Water at 10 °C in a blow-moulded chiller tank would make it sweat in a warm workshop, so the half of the tank left of its middle plane needs lagging that goes on from the side once its hose tails are in place. The tank is 152 mm wide, 248 deep and 170 high, tapers 1° from the middle to each end, and has edge radii of 27, 60 at the upper rear and 24 round the ends. On the middle plane, from its rear face (y) and underside (z) in mm, sit hose lands of 34 diameter at the rear, z 26, and below, y 35; a level switch of 33 on top at y 80; a 94 neck, leaning 30° forward, that leaves the top at y 184; and a raised window of 51 × 130 in front, centred at z 83.5. The full tank, about 5 kg, stands in its lagging on a deck 5 below it, a steel band presses on top at z 173.5 from y 99 to 123, and 3,000 are made a year.

The tank's form is round on every side, so a moulded foam shell fits where flat sheet would leave gaps for damp air. It is 5 mm thick throughout, as the gap to the deck asks.

As an estimate, foam of 0.035 W/mK with 8 W/m²K at its surface keeps that surface at 25 - 15 × 0.125 / (0.143 + 0.125) = 18 °C in a 25 °C room. It then stays dry up to about 65% humidity; this is to be tested.

The shell ends at the tank's middle plane. All fittings lie on that plane, so each opening is cut in half by the edge and the shell slides on sideways without a slit. The same taper that frees the tank from its mould frees this part.

The openings are 44 mm round the lands and the switch, 101 mm round the neck, and 54 × 135 mm round the window. The steel band squeezes the top by 1.5 mm, which the foam takes. The edges on the middle plane are glued to the other half.

The part in build123d (millimetres):

```python
"""Left tank jacket. It lies at negative x from the tank's middle plane; the tank's rear face is y = 240 and its underside z = 430."""

from functools import cache
from math import cos, radians, sin, tan
from build123d import *

X = Vector(1, 0, 0)
Y = Vector(0, 1, 0)
Z = Vector(0, 0, 1)
CUT, BOTH = Mode.SUBTRACT, (1, -1)
DEPTH = 500
HEIGHT = 660
DECK_Z = 425
DECK_REAR = 235
DRAFT = 1
WINDOW_W, WINDOW_H, WINDOW_R, WINDOW_Z = 36, 115, 5, 513.5
CREST_Y = 404
SLOPE = 30
CONSOLE = Plane((0, CREST_Y, HEIGHT), -X, (0, sin(radians(SLOPE)), cos(radians(SLOPE)))).location
TANK_X, NECK_DOWN = 83, 47
NECK = CONSOLE * Pos(-TANK_X, -NECK_DOWN)
NECK_D = 94
TANK_W = 152
TANK_FRONT = 488
TANK_TOP = 600
TANK_FOAM = 5
TANK_DRAW_Y = 275
TANK_REAR, TANK_LOW = DECK_REAR + TANK_FOAM, DECK_Z + TANK_FOAM
TANK_CORNER = 27
TANK_SHOULDER = 60
TANK_EDGE = 24
LAND_H = 2
LAND_HOLE = 44
LEVEL = Vector(TANK_X, 320, TANK_TOP)
EVAP_Z = 540
EVAP_PORTS = (46, 168)
HIGH_Z, LOW_Z = (EVAP_Z + s * EVAP_PORTS[1] / 2 for s in BOTH)


def at(point, axis=Z, x=None):
    """The place whose z runs along axis."""
    return Plane(Vector(point), x_dir=x, z_dir=axis).location


TANK_LANDS = [at((TANK_X, TANK_REAR - LAND_H, LOW_Z), -Y, X), at((TANK_X, TANK_DRAW_Y, TANK_LOW - LAND_H), -Z, Y)]  # return, draw-off


def across(axis, where):
    """The sketch plane square to X (y, z), Y (x, z) or Z (x, y)."""
    return Plane.YZ.offset(where) if axis == X else Plane.XZ.offset(-where) if axis == Y else Plane.XY.offset(where)


def outline(plane, points):
    """A sketch through corners (u, v) or (u, v, radius)."""
    with BuildSketch(plane) as sketch:
        Polygon(*[p[:2] for p in points], align=None)
        for u, v, r in (p for p in points if len(p) == 3):
            fillet(sketch.vertices().sort_by_distance((u, v, 0))[0], r)
    return sketch.sketch


def rounded(plane, w, h, r=0, spots=((0, 0),)):
    with BuildSketch(plane) as sketch:
        with Locations(*spots):
            RectangleRounded(w, h, r) if r else Rectangle(w, h)
    return sketch.sketch


def pads(w, h, lo, hi, r=0, spots=((0, 0),), axis=Z, mode=Mode.ADD):
    """Rectangular pads or windows."""
    extrude(rounded(across(axis, min(lo, hi)), w, h, r, spots), abs(hi - lo), dir=axis, mode=mode)


def rods(d, places, lo, hi, mode=Mode.ADD):
    """Cylinders along the z of each place."""
    with Locations(*[(p if isinstance(p, Location) else Pos(p)) * Pos(0, 0, (lo + hi) / 2) for p in places]):
        Cylinder(d / 2, abs(hi - lo), mode=mode)


def tank_section(x, inset):
    rear, front, low, top, corner = TANK_REAR + inset, TANK_FRONT - inset, TANK_LOW + inset, TANK_TOP - inset, TANK_CORNER - inset
    return outline(across(X, x), [(rear, low, corner), (front, low, corner), (front, top, corner), (rear, top, TANK_SHOULDER - inset)])


def tank_body(inset):
    lean = TANK_W / 2 * tan(radians(DRAFT))
    with BuildPart() as part:
        loft([tank_section(TANK_X + k * (TANK_W / 2 - inset), inset + lean * abs(k)) for k in (-1, 0, 1)], ruled=True)
        ends = part.faces().sort_by(Axis.X)
        fillet(ends[0].edges() + ends[-1].edges(), TANK_EDGE - inset)
    return part.part


def jacket_openings():
    """Room in the tank's jacket for the neck, the level rib, the level switch and both tails."""
    with BuildPart() as part:
        rods(NECK_D + 7, [NECK * Rot(0, 0, 90)], -70, 0)
        rods(LAND_HOLE, [p * Rot(0, 0, 45) for p in (*TANK_LANDS, Pos(LEVEL))], -20, 10)
        pads(WINDOW_W + 18, WINDOW_H + 20, TANK_FRONT - 8, DEPTH, WINDOW_R + 8, [(TANK_X, WINDOW_Z)], Y)
    return part.part


@cache
def make_right_tank_jacket():
    """Half of the foam shell that keeps the cold tank from sweating; x = 0 is the tank's middle."""
    outside, tank, openings = tank_body(-TANK_FOAM), tank_body(0), jacket_openings()
    with BuildPart() as part:
        with Locations(X * -TANK_X):
            add(outside)
            add([tank, openings], mode=CUT)
        split(bisect_by=Plane.YZ)
    return part.part


piece = make_right_tank_jacket()

with BuildPart() as part:
    mirror(piece, Plane.YZ)

result = part.part
```
